- Trips an inductive switch when a gripper jaw reaches a set position. It is shifted along the jaw by turning a spindle.
- Datum: axis of the M5 spindle; up is toward the switch.
- Jaw pocket: 27.4 mm wide, floor 4 below the axis. Above it the jaw opens into a track 40.4 wide, floor 6.5 above the axis.
- Housing ceiling: 11 above.
- Switch: 8 mm across, face 11.6 above, 12 mm to one side of the axis. The side differs between the two jaws, and one part must serve both.
- The switch must see a clear edge and no other steel near its face.
- Load: only the spindle's thrust. Greased, some dust.
- 600 a year.

An inductive switch needs steel in front of it, so the cam is C45, milled from bar and blackened. It combines a nut with a flag.

The nut is 27 mm wide and 6 mm long. With 0.2 mm of play a side, the pocket's walls stop it turning with the spindle.

The flag is 40 mm wide, so it spans the switch's whole width at 12 mm on either side, and the same cam fits both jaws. It is 8 mm long, as long as the switch is wide. Its top lies 10.6 mm above the axis: 1 mm from the switch and 0.4 mm under the ceiling.

Beside the flag the nut is cut down to the track's level, 4.1 mm lower, which gives the switch its clear edge. The flag starts 1 mm from the nut's middle and reaches out over the pocket's walls, with 0.2 mm of air beneath.

CAD program (build123d, mm):

```python
"""Switch cam. A nut with a flag; the origin is on the spindle's axis."""

from build123d import *

CAM_L, CAM_W, CAM_PLAY = 6, 27, 0.2
CAM_FLOOR_Z = 35
TRACK_Z = 45.5  # along the switch's track, all steel but the cam's flag lies this low
FLAG_FROM, FLAG_L, FLAG_W, FLAG_Z = 1, 8, 40, 49.6  # the flag reaches out over the pocket's walls
FLAG_UNDER_Z = TRACK_Z + CAM_PLAY
SPINDLE_Z = 39

with BuildPart() as cam:
    with BuildSketch(Plane.XY.offset(CAM_FLOOR_Z + CAM_PLAY - SPINDLE_Z)):
        SlotOverall(CAM_W, CAM_L, rotation=90)
    extrude(amount=FLAG_UNDER_Z - CAM_FLOOR_Z - CAM_PLAY)
    with BuildSketch(Plane.XY.offset(FLAG_UNDER_Z - SPINDLE_Z)):
        with Locations((-CAM_L / 2, 0)):
            RectangleRounded(CAM_L / 2 + FLAG_FROM + FLAG_L, FLAG_W, CAM_L / 2, align=(Align.MIN, Align.CENTER))
    extrude(amount=FLAG_Z - FLAG_UNDER_Z)
    with Locations((FLAG_FROM, 0, TRACK_Z - SPINDLE_Z)):
        Box(CAM_L, FLAG_W + 2, FLAG_Z - TRACK_Z, align=(Align.MAX, Align.CENTER, Align.MIN), mode=Mode.SUBTRACT)
    Cylinder(5 / 2, CAM_L, rotation=(0, 90, 0), mode=Mode.SUBTRACT)  # M5

result = cam.part
```
